Sheet on a bench shear's table is squared or mitred against a fence that turns 45 degrees left and 60 degrees right about a fixed screw, with a 6 mm shoulder 3.8 mm high under a head 8 mm across and 2 mm high. Measured from that pivot, the guiding face must lie 6 mm to the right, in line with the angle marks engraved in the table; an M5 carriage bolt comes up through an arc slot at 157 mm radius, its 5 mm square neck sometimes standing a little above the table, and takes a hand nut with a 14 mm foot; and the frame's front stands 6.5 mm behind. Only hand pressure on the sheet loads it, in a dry workshop, and 1,000 are needed a year.

Angle accuracy rests on one relation, the 6 mm from pivot to guiding face, so the face and the reamed pivot hole are milled in one set-up. 6061-T6 bar is stiff enough for hand pressure and cuts quickly; it is anodised.

The end is rounded to 6 mm about the pivot and runs straight into the face. The far corner is cut off at 45 degrees. Left square, it would lie 6 mm behind the pivot and 14 mm to its left, and swing (6 + 14) x sin 45° = 14.1 mm back, into the frame. With the fence at full left, the cut edge lies parallel to the frame and about 0.5 mm clear.

It is 20 mm wide, 6 mm thick and reaches 185 mm from the pivot, past the locking bolt. The pivot's counterbore leaves 3.7 mm under a 3.8 mm shoulder, so the fence turns freely with the screw tight, and the head stays below the top.

Underneath, the bolt hole opens to 7.8 mm. That clears the neck's 7.1 mm diagonal, so a long neck can't hold the fence off the table.

The part in build123d (millimetres):

```python
"""Fence."""

from build123d import *

SLOT_R = 157
FENCE_LEFT = 45
FENCE_L, FENCE_W, FENCE_T, NOSE_R = 185, 20, 6, 6
PIVOT_D = 6
PIVOT_BORE, PIVOT_SINK, FENCE_HOLE, UNDER_SINK = 8.5, 2.3, 5.2, 7.8


def facing(point, way):
    return Plane(point, z_dir=way).location


with BuildPart() as fence:
    with BuildSketch():
        with BuildLine():
            nose = CenterArc((0, 0), NOSE_R, -90, 90 + FENCE_LEFT)
            relief = PolarLine(nose @ 1, FENCE_W - NOSE_R - (nose @ 1).Y, 90 + FENCE_LEFT, length_mode=LengthMode.VERTICAL)
            Polyline(relief @ 1, (-FENCE_L, FENCE_W - NOSE_R), (-FENCE_L, -NOSE_R), nose @ 0)
        make_face()
    extrude(amount=FENCE_T)
    with Locations((0, 0, FENCE_T)):
        CounterBoreHole(PIVOT_D / 2, PIVOT_BORE / 2, PIVOT_SINK)
    with Locations(facing((-SLOT_R, 0, 0), (0, 0, -1))):  # sunk for the longest square neck
        CounterSinkHole(FENCE_HOLE / 2, UNDER_SINK / 2, counter_sink_angle=90)

result = fence.part
```
